This part fixes a longboard's steering axle assembly to the deck. Datum: the deck-side face of its flange, amid four screws; y runs toward the deck's middle, z up.

- Screws: 4.83 mm, heads 9.2 mm across and 2.6 high, at 41.3 mm across by 63.5 mm along. The flange lies on the deck, under the rider's shoes.
- The rest hangs through a round-ended slot, 30 x 113 mm, centred at y = 12.
- The steering line passes through y = -4, z = -42 and rises at 45° toward -y.
- A kingpin crosses it squarely there, pointing down and outward: 9.525 mm shank, knurled neck 9.65 x 8 mm, head 14.3 x 4.5 mm seated 35 mm from the crossing. A washer bears on this part 20.75 mm from the crossing.
- A pivot cup, 16.1 mm across, 8 mm deep plus a 118° point, opens 30 mm up the steering line.
- Load: 1,000 N upward, or 500 N with 53 Nm of tipping.
- Outdoors. 100,000 a year.

Two slanted seats under a flat flange make a shape for casting: aluminium A356 from a permanent die, treated to T6 and powder coated. Machining covers the two boss faces, the 9.55 mm kingpin bore, the 16 mm cup socket and the 5.2 mm screw holes.

The flange is 95.5 x 55 x 6 mm, thinning toward its nose. The body is 26 mm wide at the top, so it drops through the 30 mm slot, and tapers by 2° a side for draft. A pocket open upward cores its middle to cheeks of about 4 mm. The pivot end stays a solid lump, about 25 mm thick as cast, which would shrink and turn porous round the cup: the die must feed it from a riser on that boss's face, which is machined anyway.

The kingpin goes in along its own axis and crosses the flange's inner end, so that end has a 22 mm notch. This leaves two ears round the inner screws. Tipping loads them hardest, so the notch's corners are R4 and the cheeks run on beneath the ears. The inner screw heads sink 1.5 mm, leaving 1.1 mm proud under a shoe.

CAD program (CadQuery, mm):

```python
"""Baseplate."""

from math import radians, tan
import cadquery as cq

HOLES_X, HOLES_Y, HOLE_D = 41.3, 63.5, 5.2  # old-school truck pattern
DRAFT = 2
FLANGE_W, FLANGE_T, FLANGE_BACK, FLANGE_NOSE = 55, 6, 38.5, 57
BEVEL = [(-38, FLANGE_T), (-40, 5.2), (-45, 5), (-47, 4.2), (-58, 3.5)]  # side view of the nose, with its two creases
SINK_D, SINK_DEPTH = 10, 1.5  # the two inner screws sit low
NOTCH_W, NOTCH_Y, NOTCH_R = 22, 29, 4
POCKET_W = 19
POCKET = [(-28, 7.5), (-3, 1.5), (2, -12), (7.5, -12), (17, -1), (17.5, 7.5)]  # side view
BODY_W, BODY_NOSE, BODY_BACK, BOSS_R, CROTCH_R = 26, 42, 38, 12, 3  # the body's cheeks run on under the flange's two ears
PIVOT_ANGLE, RING_Y, RING_DROP = 45, 4, 42  # pivot axis
BARREL_SEAT = 3.5
SOCKET_D = 16
CUP_MOUTH = 30
CUP_L = 8
PRELOAD = 0.75
BARREL_H = 16.5
WASHER_T = 1.5
KINGPIN_SEAT, KINGPIN_BORE, HEAD_SLOT_W = 35, 9.55, 15
BARREL_END = BARREL_SEAT + BARREL_H - PRELOAD
BOSS_FACE = BARREL_END + WASHER_T
RING = cq.Location((0, -RING_Y, -RING_DROP), (1, 0, 0), 180 - PIVOT_ANGLE)
CUP = cq.Location((0, CUP_MOUTH, 0), (1, 0, 0), -90)
HOLES = [(x, y) for x in (-HOLES_X / 2, HOLES_X / 2) for y in (-HOLES_Y / 2, HOLES_Y / 2)]


def near(shapes, *points):
    """The vertex, edge or face nearest to each point."""
    return [min(shapes.vals(), key=lambda shape: shape.distance(cq.Vertex.makeVertex(*point))) for point in points]


def side_view(points, *rounds):
    """A profile in the YZ plane; each round is a radius and the corners that get it."""
    side = cq.Sketch().polygon([*points, points[0]])
    for radius, corners in rounds:
        for corner in corners:
            side = side.reset().vertices(cq.selectors.NearestToPointSelector((*corner, 0))).fillet(radius)
    return cq.Workplane("YZ").placeSketch(side.reset())


def drafted_bar(width, top):
    """A long bar of that width at its top, drawing in toward the bottom."""
    w = width / 2
    toe = w - RING_DROP * tan(radians(DRAFT))
    return (
        cq.Workplane("XZ", origin=(0, 0, top))
        .polyline([(-w, 0), (-toe, -RING_DROP), (toe, -RING_DROP), (w, 0)])
        .close()
        .extrude(FLANGE_NOSE, both=True)
    )


def flange_outline():
    x, y, r = FLANGE_W / 2, FLANGE_BACK, 3
    return (
        cq.Workplane("XY")
        .moveTo(x, x - FLANGE_NOSE)
        .lineTo(x, y - r)
        .tangentArcPoint((x - r, y), relative=False)
        .lineTo(r - x, y)
        .tangentArcPoint((-x, y - r), relative=False)
        .lineTo(-x, x - FLANGE_NOSE)
        .threePointArc((0, -FLANGE_NOSE), (x, x - FLANGE_NOSE))
        .close()
    )


def ring_point(along, out):
    """A place so far up the steering line and so far out along the kingpin from their crossing, as y and z of the baseplate."""
    return tuple((RING * cq.Location((0, along, out))).toTuple()[0])[1:]


def baseplate_body(stock):
    """Two bosses under the flange, with that stock on their faces: one square to the kingpin, one to the pivot."""
    slope, mouth, face = tan(radians(PIVOT_ANGLE)), CUP_MOUTH - stock, stock - BOSS_FACE
    kingpin_toe, crotch, pivot_toe = ring_point(-BOSS_R, face), ring_point(mouth, face), ring_point(mouth, BOSS_R)
    back = (NOTCH_Y - 1, kingpin_toe[1] + (NOTCH_Y - 1 - kingpin_toe[0]) / slope)
    nose = (1 - BODY_NOSE, pivot_toe[1] + (BODY_NOSE - 1 + pivot_toe[0]) * slope)
    body = (
        side_view(
            [(-BODY_NOSE, 0), nose, pivot_toe, crotch, kingpin_toe, back, (BODY_BACK, 0)],
            (BOSS_R + 1, [nose]),
            (CROTCH_R, [crotch]),
        )
        .extrude(BODY_W, both=True)
        .intersect(drafted_bar(BODY_W, 0))
    )
    keels = [(x, *ring_point(*at)) for x in (-BOSS_R, BOSS_R) for at in ((-BOSS_R, -BOSS_FACE - 5), (CUP_MOUTH + 2, BOSS_R))]
    return body.newObject(near(body.edges(), *keels)).fillet(BOSS_R - 1)


def baseplate_pocket():
    pocket = (
        side_view(
            [*POCKET, (POCKET[-1][0], 2 * FLANGE_T), (POCKET[0][0], 2 * FLANGE_T)],
            (3, POCKET[2:-1]),
            (10, [POCKET[1]]),
        )
        .extrude(POCKET_W, both=True)
        .intersect(drafted_bar(POCKET_W, 2 * FLANGE_T))
    )
    return pocket.newObject(near(pocket.edges(), (POCKET_W, *POCKET[2]), (-POCKET_W, *POCKET[2]))).fillet(1.5)


def head_slot():
    """The room for the kingpin's head, open toward the deck's middle."""
    return (
        cq.Workplane(cq.Plane(RING))
        .workplane(offset=-KINGPIN_SEAT)
        .center(0, -HEAD_SLOT_W / 2)
        .slot2D(2 * HEAD_SLOT_W, HEAD_SLOT_W, 90)
        .extrude(-KINGPIN_SEAT, taper=-3)
    )


def baseplate_casting(stock=0):
    bevel = side_view(
        [(FLANGE_NOSE, FLANGE_T), *BEVEL, (BEVEL[-1][0], 0), (FLANGE_NOSE, 0)],
        (2, BEVEL[:-1]),
    ).extrude(FLANGE_W, both=True)
    plate = flange_outline().extrude(FLANGE_T, taper=DRAFT).intersect(bevel)
    plate = plate.newObject(near(plate.edges(), (FLANGE_W / 2, 0, FLANGE_T))).fillet(1)
    plate = plate.union(baseplate_body(stock))
    plate = plate.newObject(near(plate.edges(), (BODY_W / 2, 0, 0))).fillet(1.5)
    notch = (
        cq.Workplane("XY", origin=(0, NOTCH_Y + FLANGE_BACK / 2, 0))
        .placeSketch(cq.Sketch().rect(NOTCH_W, FLANGE_BACK).vertices().fillet(NOTCH_R).reset())
        .extrude(FLANGE_T, taper=-DRAFT)
    )
    sinks = (
        cq.Workplane("XY", origin=(0, 0, FLANGE_T - SINK_DEPTH))
        .pushPoints([hole for hole in HOLES if hole[1] > 0])
        .circle(SINK_D / 2)
        .extrude(SINK_DEPTH, taper=-2 * DRAFT)
    )
    return plate.cut(notch).cut(baseplate_pocket()).cut(head_slot()).cut(sinks)


def pivot_socket(d):
    """The drilled seat of the pivot cup."""
    return (
        cq.Workplane("XZ")
        .polyline([(0, 0), (d / 2, 0), (d / 2, CUP_L), (0, CUP_L + d / 2 / tan(radians(59)))])
        .close()
        .revolve(360, (0, 0, 0), (0, 1, 0))
    )


casting, socket = baseplate_casting(), pivot_socket(SOCKET_D)
kingpin_hole = cq.Workplane(cq.Plane(RING)).circle(KINGPIN_BORE / 2).extrude(-(KINGPIN_SEAT + 1))
deck_holes = cq.Workplane("XY").pushPoints(HOLES).circle(HOLE_D / 2).extrude(2 * FLANGE_T, both=True)

result = casting.cut(socket.val().moved(RING * CUP)).cut(kingpin_hole).cut(deck_holes)
```
